A rocker locks a plug-in transceiver in its cage; sizes are in mm, x back from the module's stop face, z up from its latch face. The cage's tongue must catch a post 0.40 to 0.75 high with its holding face at x 2.45 to 2.65, and pulls it rearward with 90 N at z 0.25; the rocker bears in the closed rear ends of two slots 1.08 wide at x -3.0, z 0.21, open to the front and 8.1 across their floors, beside a tunnel 6.4 wide and from z -1.3 to 0.95, walled from x -4.8 and roofed from x -2.6, both to x 0; an open deck carries its floor on forward to x -8.7. The rocker's rear moves in a channel 4.2 wide and 1.45 deep, up to x 4.5. A handle's cheeks, 7.6 apart inside and 0.4 thick, lift it through 0.7 holes at x -7.48, z -0.57 by 0.7, which must sink the post below z 0; a spring 1.4 across and 1.65 long when fitted stands on the tunnel floor at x -1.3, and 500,000 are needed a year.

The trunnions are put at the height of the pull, so 90 N cannot turn the post out. What remains is bending in the thin tongue, whose middle lies 0.49 lower at the post. There it is 3.8 wide and 0.47 thick: 90 x 0.49 / (3.8 x 0.47² / 6) = 315 MPa, plus 50 of direct pull. Zinc would yield, so the part is 420 stainless, hardened and nickel plated. Metal injection moulding gives all the pins in one piece.

- The post is 0.65 high and 1.8 wide, with a square holding face and a 45° ramp that lifts the cage's tongue on entry.
- Lifting the front pins by 0.7, 4.5 ahead of the trunnions, sinks the post, 5.55 behind them, by about 0.7 x 5.55 / 4.5 = 0.86.
- The tongue thins from 0.65 to 0.4 toward its end, which leaves room to sink in the channel.
- A cup 1.5 wide holds the spring.

CAD program (FreeCAD, mm):

```python
"""Latch. x = 0 is the module's stop face; the latch face, z 0 in the brief, lies here at z = TOP = 9.95."""

import FreeCAD as App
import Part
from FreeCAD import Vector

HEIGHT = 8.55
LOW = 1.4
TOP = LOW + HEIGHT
POST_X, POST_W, POST_H, POST_FLAT = 2.55, 1.8, 0.65, 0.6  # the pins' play keeps its face within 2.45 to 2.65
PLAY = 0.1
ROOT_R = 0.3
FRONT_X = -8.7
DECK_Z = 8.65
BRIDGE_Z = 10.9
TUNNEL_W = 6.4
CHANNEL_W = 4.2
PIVOT_X = -7.15
PIVOT_Z = 9.75
CHEEK_Y = 3.8
LATCH_Z, HEAD_X, TONGUE_X, TONGUE_T = (8.75, 10.3), -5.9, (-0.4, 3.8), (0.65, 0.4)
PIN_X, PIN_Z, PIN_D, PIN_W = PIVOT_X - 0.33, PIVOT_Z - 0.37, 0.6, 8.4
ROCK_X = -3.0
ROCK_Z = 10.2
ROCK_D = 1.0
ROCK_W = 7.8
SPRING_X = -1.3
SPRING_Z = (DECK_Z, LATCH_Z[1])
SPRING_D = 1.4
SPRING_FREE = 2.2
CUP_WALL = 0.4

Y = Vector(0, 1, 0)
Z = Vector(0, 0, 1)


def symmetric(points):
    """A plan outline from its half on +y."""
    outline = [Vector(x, -y, 0) for x, y in points] + [Vector(x, y, 0) for x, y in points[::-1]]
    return Part.Face(Part.makePolygon(outline + outline[:1]))


def side(points, half):
    """A side profile in x and z, extruded to half on either side of y = 0."""
    outline = [Vector(x, -half, z) for x, z in points]
    return Part.Face(Part.makePolygon(outline + outline[:1])).extrude(Y * (2 * half))


def parallel(shape, axis):
    """The straight edges of a prism that run along an axis."""
    return [e for e in shape.Edges if abs(e.tangentAt(e.FirstParameter).dot(axis)) > 0.999]


low, high = LATCH_Z
latch = side([  # at rest its head lies on the deck
    (FRONT_X, DECK_Z), (HEAD_X, DECK_Z), (ROCK_X, low),
    (TONGUE_X[0], TOP - TONGUE_T[0]), (TONGUE_X[1], TOP - TONGUE_T[1]), (TONGUE_X[1], TOP),
    (TONGUE_X[0], TOP), (TONGUE_X[0] - 0.4, high), (HEAD_X, high), (FRONT_X, high - 0.1),
], CHEEK_Y)
latch = latch.makeFillet(ROOT_R, [e for e in parallel(latch, Y) if e.CenterOfMass.x < FRONT_X + 0.01])
head, waist, tongue = CHEEK_Y - PLAY, TUNNEL_W / 2 - PLAY, CHANNEL_W / 2 - 0.2
plan = symmetric([
    (FRONT_X - 1, head), (HEAD_X, head), (HEAD_X, waist), (TONGUE_X[0], waist), (TONGUE_X[0], tongue), (TONGUE_X[1], tongue),
]).extrude(Z * BRIDGE_Z)
plan = plan.makeFillet(0.2, parallel(plan, Z))
latch = latch.common(plan)

# Crank pins, trunnions, and the spring's cup under the tunnel's roof
pins = Part.makeCylinder(PIN_D / 2, PIN_W, Vector(PIN_X, -PIN_W / 2, PIN_Z), Y)
pins = pins.makeChamfer(0.1, [e for e in pins.Edges if e.isClosed()])
trunnion = Part.makeCylinder(ROCK_D / 2, ROCK_D, Vector(ROCK_X, ROCK_W / 2, ROCK_Z), -Y)
cup = Part.makeCylinder((SPRING_D + PLAY) / 2 + CUP_WALL, 1, Vector(SPRING_X, 0, SPRING_Z[1] + CUP_WALL), -Z)
spring = Part.makeCylinder((SPRING_D + PLAY) / 2, SPRING_FREE, Vector(SPRING_X, 0, SPRING_Z[1]), -Z)
latch = latch.fuse(pins).fuse(trunnion).fuse(trunnion.mirror(Vector(0, 0, 0), Y)).fuse(cup).cut(spring)

# Latch post of SFF-8432: a square face to hold, a 45 degree ramp to enter
post = side(
    [(POST_X, TOP), (TONGUE_X[1], TOP), (POST_X + POST_FLAT, TOP + POST_H), (POST_X, TOP + POST_H)],
    POST_W / 2,
).common(
    symmetric([(POST_X, POST_W / 2), (POST_X + POST_FLAT, POST_W / 2), (TONGUE_X[1], 0.3)]).extrude(Z * BRIDGE_Z)
)

result = latch.fuse(post).removeSplitter()
Part.show(result)
```
